This body joins the last two axes of a small robot. It nods in the forearm's fork and carries the turning tool flange. Datum: nodding axis (y) and mid-plane; x points to the tool.

- Fork: 62 mm between its cheeks.
- Nodding reducer: flange 54 mm across, seated at y = 13 and facing +y, with a 40 mm pilot and six M2.5 on a 48 mm circle.
- Opposite: a 37 mm bearing from y = -30 to -23.
- Tool reducer: flange and bolt circle of those same sizes, seated at x = 39 and facing the tool.
- The tool flange, 60 mm across, turns with its rim at x = 61.5.
- Two mitre gears, 22 mm across, mesh where the axes cross. One comes in along -y, the other along x; they run in grease.
- Peak torque: 8.3 N m on each axis.
- 300 a year, indoors, in view.

Two reducers and a bearing have to sit square to each other in a body little bigger than they are. It fits in a block of about 92 x 61 x 61 mm, so milling it from 6061 in three set-ups is simpler than a pattern and cores, and gives accurate seats and dense walls round the grease.

The body is 61 mm wide, 0.5 mm clear of each cheek. Its back is round, at 30.5 mm radius about the nodding axis, so it turns in the fork without a corner. The nose is 60 mm across, like the tool flange, and ends 0.5 mm short of its rim.

The reducers' recesses are 54.6 mm across, which leaves walls of 3.2 mm round the first and 2.7 mm round the second. Between them stay 9 mm of metal.

A 34 mm cross bore makes the gear room and leaves a 1.5 mm shoulder for the bearing. A 23 mm bore lets the tool's gear in.

Each M2.5 screw takes 8.3 N m / (24 mm x 6) = 58 N.

The part in OpenSCAD (millimetres):

```openscad
// Wrist housing.

$fn = 96;
eps = 0.01;

LIGHT_PRESS = 0.02;
LEAD = 0.5;
PITCH = 0.45;                // M2.5
SIZE_11_D = 54;
SIZE_11_LENGTH = 18;
SIZE_11_PILOT = 40;
SIZE_11_OUTER = [48, 6, 2.5];  // circle diameter, count, thread
PILOT_DEPTH = 2.5;
RECESS_GAP = 0.6;
WRIST_BEARING = [25, 37, 7];
FORE_GAP = 31;
WRIST_R = 30.5;
WRIST_NECK = 33;
NOSE_D = 60;
NOSE_END = 61;
J6_X = 39;
GEAR_ROOM = 34;
GEAR_WAY = 23;

// The places of a bolt circle, which straddles the frame's x axis.
module circle_of(bolts) {
    for (k = [0 : bolts[1] - 1])
        rotate([0, 0, (180 + 360 * k) / bolts[1]])
            translate([bolts[0] / 2, 0, 0])
                children();
}

module drill(d, depth) {
    translate([0, 0, -depth])
        cylinder(d = d, h = depth + eps);
}

// A seat with a lead-in chamfer.
module bore(d, depth) {
    rotate_extrude()
        polygon([
            [0, eps], [d / 2 + LEAD, eps], [d / 2 + LEAD, 0],
            [d / 2, -LEAD], [d / 2, -depth], [0, -depth]
        ]);
}

// A blind thread, with its core hole drilled two pitches deeper.
module tap(thread, depth) {
    core = thread - PITCH;
    end = depth + 2 * PITCH;
    rotate_extrude()
        polygon([
            [0, eps], [thread / 2, eps], [thread / 2, -depth],
            [core / 2, -depth], [core / 2, -end], [0, -end - 0.18 * core]
        ]);
}

module j5_unit() {
    translate([0, FORE_GAP - SIZE_11_LENGTH, 0])
        rotate([-90, 0, 0])
            children();
}

module j6_unit() {
    translate([J6_X, 0, 0])
        rotate([90, 0, 90])
            children();
}

// The recess, pilot bore and tapped circle that take a reducer's flange.
module unit_seat(depth, thread_depth) {
    cylinder(d = SIZE_11_D + RECESS_GAP, h = depth);
    bore(SIZE_11_PILOT, PILOT_DEPTH);
    circle_of(SIZE_11_OUTER)
        tap(SIZE_11_OUTER[2], thread_depth);
}

module body() {
    rotate([90, 0, 0])
        linear_extrude(height = 2 * WRIST_R, center = true)
            union() {
                circle(r = WRIST_R);
                translate([0, -WRIST_R])
                    square([WRIST_NECK, 2 * WRIST_R]);
            }
    translate([WRIST_NECK - 1, 0, 0])
        rotate([90, 0, 90])
            cylinder(d = NOSE_D, h = NOSE_END - WRIST_NECK + 1);
}

difference() {
    body();
    j5_unit() unit_seat(25, 6);
    j6_unit() unit_seat(25, 6);
    translate([0, -WRIST_R, 0])
        rotate([90, 0, 0]) {
            bore(WRIST_BEARING[1] - LIGHT_PRESS, WRIST_BEARING[2] + 0.5);
            drill(GEAR_ROOM, 2 * WRIST_R + eps);
        }
    j6_unit() drill(GEAR_WAY, J6_X - 10);
}
```
